The blades of a drone's propeller fold on pins between two hub plates. 1,200 pins a year.

- Lower plate: 3 mm thick, with a 5.97 mm reamed hole; the pin is pressed in from below.
- Above it the blade's root, 4.5 mm thick with a 6.2 mm hole, lies on a 1 mm washer. A washer and spring fill the 1.2 mm over it.
- The upper plate rests on the pin's end, held by an M3 screw from above.
- 2.5 mm is free under the lower plate.
- The blade weighs 22 g, its centre of mass 117 mm from the shaft, at up to 5,500 rpm.
- It folds by hand, and works outdoors in rain.

At 5,500 rpm the blade pulls with 0.022 × 0.117 × 576² = 850 N. The pin must take that, stay smooth and not rust, so I turn it from 303 stainless, which also cuts and taps well.

The shank is 6 mm. I don't count on the upper plate for support: as a cantilever, with the pull 3.25 mm above the lower plate, the bored shank sees about 140 MPa, which 303 bears.

Its 9.7 mm length adds up plate, washer, root and spring gap. The upper plate is clamped on its end, so the screw can't squeeze the blade, and folding friction depends on the spring alone.

An 8 mm head, 1.2 mm thick, stops the pin from being drawn up through the plate and leaves 1.3 mm free below. The M3 thread runs right through, which avoids a blind hole.

CAD program (build123d, mm):

```python
"""Blade pin."""

from build123d import *

BELL_BOSS_TOP = 37.5
HUB_T = 3
BLADE_ROOT_T = 4.5
BLADE_PIN_D = 6
BLADE_PIN_HEAD_D = 8
BLADE_PIN_HEAD_T = 1.2
BLADE_WASHER_T = 1
WAVE_GAP = 1.2
BLADE_Z = BELL_BOSS_TOP + HUB_T + BLADE_WASHER_T + BLADE_ROOT_T / 2
BLADE_WASHER_Z = (BELL_BOSS_TOP + HUB_T, BLADE_Z + BLADE_ROOT_T / 2)
HUB_TOP_Z = BLADE_WASHER_Z[1] + WAVE_GAP
BLADE_PIN_L = HUB_TOP_Z - BELL_BOSS_TOP
BLADE_PIN_OUTSIDE = [(BLADE_PIN_HEAD_D, -BLADE_PIN_HEAD_T), (BLADE_PIN_HEAD_D, 0), (BLADE_PIN_D, 0), (BLADE_PIN_D, BLADE_PIN_L, 0.3)]
BLADE_PIN_INSIDE = [(3, BLADE_PIN_L), (3, -BLADE_PIN_HEAD_T)]


def corner(sketch, x, y):
    return sketch.vertices().sort_by_distance((x, y, 0))[0]


def half_section(points, plane=Plane.XZ):
    """The sketch that a turned piece is revolved from."""
    with BuildSketch(plane) as section:
        Polygon(*[(p[0] / 2, p[1]) for p in points], align=None)
        for d, z, size in (p for p in points if len(p) == 3):
            if size > 0:
                chamfer(corner(section, d / 2, z), size)
            else:
                fillet(corner(section, d / 2, z), -size)
    return section.sketch


with BuildPart() as pin:
    revolve(half_section(BLADE_PIN_OUTSIDE + BLADE_PIN_INSIDE), Axis.Z)

result = pin.part
```
